- Backbone of a robot's forearm, from the roll unit to the wrist.
- Datum: centre of the unit's output face; x forward, z up.
- Output: 52 across, pilot 30 × 2, four M3 on a 44 circle at 45° to the axes, two 3 mm pins at y ±22, 12 mm cable tube on the axis.
- Wrist pitch axis: along y at x 0, z −170. A joint block 16 wide swings there on an 8 mm pin in two bushes of 10 outside. The hand's bracket swings with it, ±45° in pitch and ±25° in yaw; it is 11 wide, and when straight runs from x −28.5 to 17 and up to 6.5 above the axis.
- Two wrist actuators: eyes 9 wide at y ±15 on a 5 mm pin at x −12, z −20; bodies 28 across, running down to x −22 at the wrist; 500 N each.
- Two driver boards on a front face at x 16: M2.5 at z −27, −46, −94, −113.
- Covers: M3 from both sides at x 10.5, z −62.5 and −120.
- Load: 147 N, 80 mm beyond the wrist, in any direction.
- 200 a year.

The two actuators fill the space behind about x 2, so the backbone runs in front of them as a spine from x 5 to 16, 16 mm wide. Its front face carries the driver boards and takes their heat.

Bending is worst at the top of the spine, where an M2.5 hole leaves 13.5 mm of width: 147 × 223 / (13.5 × 11² / 6) = 120 MPa. That ignores the share the actuators carry, and 7075-T6 has ample margin.

I mill flange, spine and wrist fork in one piece, which keeps the wrist axis true to the roll axis. The 5 mm flange has a pilot recess and pin holes, and a window below it lets the cable out. A cross boss, 20.8 long, holds the actuators' pin and spaces their eyes. At the wrist, a slot of 16.2 leaves two cheeks 4 mm thick for the bushes. The spine leans back there to meet the axis.

The part in FreeCAD (millimetres):

```python
"""Forearm frame. Here z counts from the elbow's axis, 110 above the roll unit's output face."""

import math
import FreeCAD as App
import Part
from FreeCAD import Vector

LEFT, RIGHT = 1, -1
SIDES = (LEFT, RIGHT)
X, Y, Z = Vector(1, 0, 0), Vector(0, 1, 0), Vector(0, 0, 1)
FOREARM = 280
LEAD_IN = 0.5
END_PLAY = 0.1
DOWEL_FIT = 0.02  # a dowel reamer is this much over or under size
DIAGONAL = (45, 135, 225, 315)
PITCH = {2: 0.4, 2.5: 0.45, 3: 0.5, 4: 0.7, 5: 0.8, 6: 1, 8: 1.25, 10: 1.5, 12: 1.75}
CLEARANCE = {2: 2.4, 2.5: 2.9, 3: 3.4, 4: 4.5, 5: 5.5, 6: 6.6}
LIMB_DRIVER_HOLES = (-9, 10)
TUBE_D = 12
PILOT_H = 2

# The small rotary unit's output
OUTPUT = 52
OUTPUT_BOLTS = 44
OUTPUT_SCREW = 3
OUTPUT_DOWEL = 3
OUTPUT_DOWEL_ANGLES = (90, 270)
PILOT = 30
FLANGE_T = 5

# The wrist strut's eye
EYE_PIN = 5
EYE_WIDE = 9
EYE_SLOT = EYE_WIDE / 2 + END_PLAY

FOREARM_OUT = -110
FOREARM_HALF, FOREARM_SPINE, WRIST_STRUT_EYE, WRIST_STRUT_Y, FOREARM_BOARDS = 8, (5, 16), (-12, -130), 15, (-147, -213)
WRIST_Y = 8
WRIST_R = 7.5
WRIST_CHEEK = 4.1
WRIST_BUSH = 10
WRIST_LEAN = 3
FOREARM_FIXINGS = (-172.5, -230)


def outline(*corners):
    """A polygon through (u, v), or (u, v, radius) where the corner is rounded."""
    spots = [Vector(corner[0], corner[1], 0) for corner in corners]
    bends = []
    for k, (corner, spot) in enumerate(zip(corners, spots)):
        if len(corner) < 3 or not corner[2]:
            bends.append((spot, None, spot))
            continue
        radius = corner[2]
        before = (spots[k - 1] - spot).normalize()
        after = (spots[(k + 1) % len(spots)] - spot).normalize()
        half = before.getAngle(after) / 2
        inward = (before + after).normalize()
        start = spot + before * (radius / math.tan(half))
        end = spot + after * (radius / math.tan(half))
        middle = spot + inward * (radius / math.sin(half) - radius)
        bends.append((start, middle, end))
    edges = []
    for (start, middle, end), (following, _, _) in zip(bends, bends[1:] + bends[:1]):
        if middle:
            edges.append(Part.Arc(start, middle, end).toShape())
        edges.append(Part.LineSegment(end, following).toShape())
    return Part.Face(Part.Wire(edges))


def oblong(u0, u1, v0, v1, radius=0):
    return outline((u0, v0, radius), (u1, v0, radius), (u1, v1, radius), (u0, v1, radius))


def belt(first, second, radius):
    """The outline of a belt laid anticlockwise round two circles of one radius, centred at (u, v)."""
    a, b = Vector(first[0], first[1], 0), Vector(second[0], second[1], 0)
    along = (b - a).normalize() * radius
    out = Vector(along.y, -along.x, 0)
    return Part.Face(Part.Wire([
        Part.LineSegment(a + out, b + out).toShape(),
        Part.Arc(b + out, b + along, b - out).toShape(),
        Part.LineSegment(b - out, a - out).toShape(),
        Part.Arc(a - out, a - along, a + out).toShape(),
    ]))


def across(sketch, y0, y1):
    """Extrudes a sketch in x and z from y0 to y1."""
    place = App.Placement(Vector(0, y0, 0), App.Rotation(X, 90))
    return sketch.transformed(place.toMatrix()).extrude(Vector(0, y1 - y0, 0))


def lengthwise(sketch, x0, x1):
    """Extrudes a sketch in y and z from x0 to x1."""
    place = App.Placement(Vector(x0, 0, 0), App.Rotation(Vector(1, 1, 1), 120))
    return sketch.transformed(place.toMatrix()).extrude(Vector(x1 - x0, 0, 0))


def sink(spots, way, *corners):
    """Holes of that half section, through (diameter, z), one at each spot."""
    points = [Vector(d / 2, 0, z) for d, z in corners]
    hole = Part.Face(Part.makePolygon(points + points[:1])).revolve(Vector(0, 0, 0), Z, 360)
    turned = App.Rotation(Z, way)
    return [hole.transformed(App.Placement(spot, turned).toMatrix()) for spot in spots]


def drill(spots, way, d, depth):
    return [Part.makeCylinder(d / 2, depth, spot, way) for spot in spots]


def ream(spots, way, d, depth, through=False):
    """A fitted bore with a lead-in at its mouth, and at its far end if it goes through."""
    far = [(d, depth - LEAD_IN), (d + 2 * LEAD_IN, depth)] if through else [(d, depth)]
    return sink(spots, way, (0, 0), (d + 2 * LEAD_IN, 0), (d, LEAD_IN), *far, (0, depth))


def tap(spots, way, m, depth):
    """A blind thread, with its core hole three pitches deeper."""
    core, floor = m - PITCH[m], depth + 3 * PITCH[m]
    return sink(spots, way, (0, 0), (m, 0), (m, depth), (core, depth), (core, floor), (0, floor + 0.3 * core))


def polar(radius, angle):
    return radius * math.cos(math.radians(angle)), radius * math.sin(math.radians(angle))


def side_spot(xz, y=0):
    return Vector(xz[0], y, xz[1])


def bolt_circle(d, angles, z=0):
    return [Vector(*polar(d / 2, angle), z) for angle in angles]


def output_face():
    """A flange's holes and the recess for the output's pilot."""
    face = Vector(0, 0, FOREARM_OUT)
    return [
        ream([face], -Z, PILOT, PILOT_H + 0.3),
        drill([face], -Z, TUBE_D + 1, FLANGE_T + 5),
        drill(bolt_circle(OUTPUT_BOLTS, DIAGONAL, FOREARM_OUT), -Z, CLEARANCE[OUTPUT_SCREW], FLANGE_T),
        ream(bolt_circle(OUTPUT_BOLTS, OUTPUT_DOWEL_ANGLES, FOREARM_OUT), -Z, OUTPUT_DOWEL + DOWEL_FIT, OUTPUT_DOWEL + 0.5),
    ]


under, (back, front), slot = FOREARM_OUT - FLANGE_T, FOREARM_SPINE, WRIST_Y + END_PLAY
fork, boss, root = WRIST_Y + WRIST_CHEEK, WRIST_STRUT_Y - EYE_SLOT, 23 - FOREARM
behind, before = WRIST_LEAN - WRIST_R, WRIST_LEAN + WRIST_R

flange = Part.makeCylinder(OUTPUT / 2, FLANGE_T, Vector(0, 0, under))
spine = across(outline((-19, under), (-19, -137, 6), (back, -137, 4.5), (back, -226, 20), (behind, -250, 10), (behind, root), (before, root),
                       (before, -250, 6.5), (front, -238, 10), (front, under)), -FOREARM_HALF, FOREARM_HALF)
cheeks = across(belt((0, -FOREARM), (WRIST_LEAN, root), WRIST_R), -fork, fork)
strut_boss = Part.makeCylinder(8 / 2, 2 * boss, side_spot(WRIST_STRUT_EYE, -boss), Y)
frame = flange.multiFuse([spine, cheeks, strut_boss]).removeSplitter()

cuts = [
    [lengthwise(oblong(-slot, slot, -FOREARM - 20, 19 - FOREARM, 4.5), -20, 20)],
    *output_face(),
    [across(oblong(-4, 7, -130, under, 4.5), -FOREARM_HALF, FOREARM_HALF)],  # cable window
    ream([side_spot(WRIST_STRUT_EYE, -boss)], Y, EYE_PIN, 2 * boss, through=True),
    ream([Vector(0, -fork, -FOREARM)], Y, WRIST_BUSH, 2 * fork, through=True),
    drill([Vector((back + front) / 2, -FOREARM_HALF, z) for z in FOREARM_FIXINGS], Y, 3, 2 * FOREARM_HALF),
    tap([Vector(front, 0, z + way * hole) for z, way in zip(FOREARM_BOARDS, SIDES) for hole in LIMB_DRIVER_HOLES], -X, 2.5, 6.5),
]
for holes in cuts:
    for hole in holes:
        frame = frame.cut(hole)

result = frame.removeSplitter()
Part.show(result)
```
